Wind and handling noise from inside the body must not reach a camera's microphone, a can 4 mm across and 1.5 thick that listens through five small holes within a 3.4 mm circle in the side wall. Taking the circle's centre on the wall's inner face as datum, the part sits in a pocket 6.1 mm wide whose back stands 2.35 from the wall; the pocket's floor is 3 mm forward of the centre, and the main board closes it 5 mm rearward. Pocket and microphone slide into the body rearward along the wall, so the part must get past the rim without catching. Dust is constant, and 100,000 are needed a year.

A seal that must stay pressed for years wants silicone, pressed in a mould with the flash line kept off the sealing face.

The block is 6 mm wide and 8 long, filling the pocket from floor to board, so it cannot shift. It is 3 mm thick for a 2.35 mm space: a squeeze of 0.65, or 22%. With soft silicone of about 1.5 MPa that is roughly 10 N on the pocket's back.

A 3.8 mm bore runs straight through. It grips the 4 mm microphone at the back and clears the circle of holes at the front. Beside it the rubber is still 1.1 mm wide, which is the sealing band.

The rear end enters the body first, so its sealing face is sloped 0.85 deep over 1.5 mm. That is more than the squeeze, so the rim meets the slope and not a square edge.

CAD program (CadQuery, mm):

```python
"""Microphone boot. The face that seals on the shell lies on z = 0."""

import cadquery as cq

MIC_Z = 10.6
MIC_D = 4
BOOT_W = 6
BOOT_T = 3
BOOT_SQUEEZE = 0.65
BOARD_Z = 15.6

boot = (
    cq.Workplane("XY", origin=(0, -BOOT_W / 2, 0))
    .box(BOOT_W, BOOT_W / 2 + BOARD_Z - MIC_Z, BOOT_T, centered=(True, False, False))
    .edges("|Z")
    .fillet(0.5)
)

# lead-in
lead_in = (
    cq.Workplane("YZ", origin=(0, BOARD_Z - MIC_Z, 0))
    .polyline([(0, 0), (0, BOOT_SQUEEZE + 0.2), (-1.5, 0)])
    .close()
    .extrude(BOOT_W / 2, both=True)
)
boot = boot.cut(lead_in)

boot = boot.faces(">Z").workplane(origin=(0, 0, 0)).hole(MIC_D - 0.2)

result = boot
```
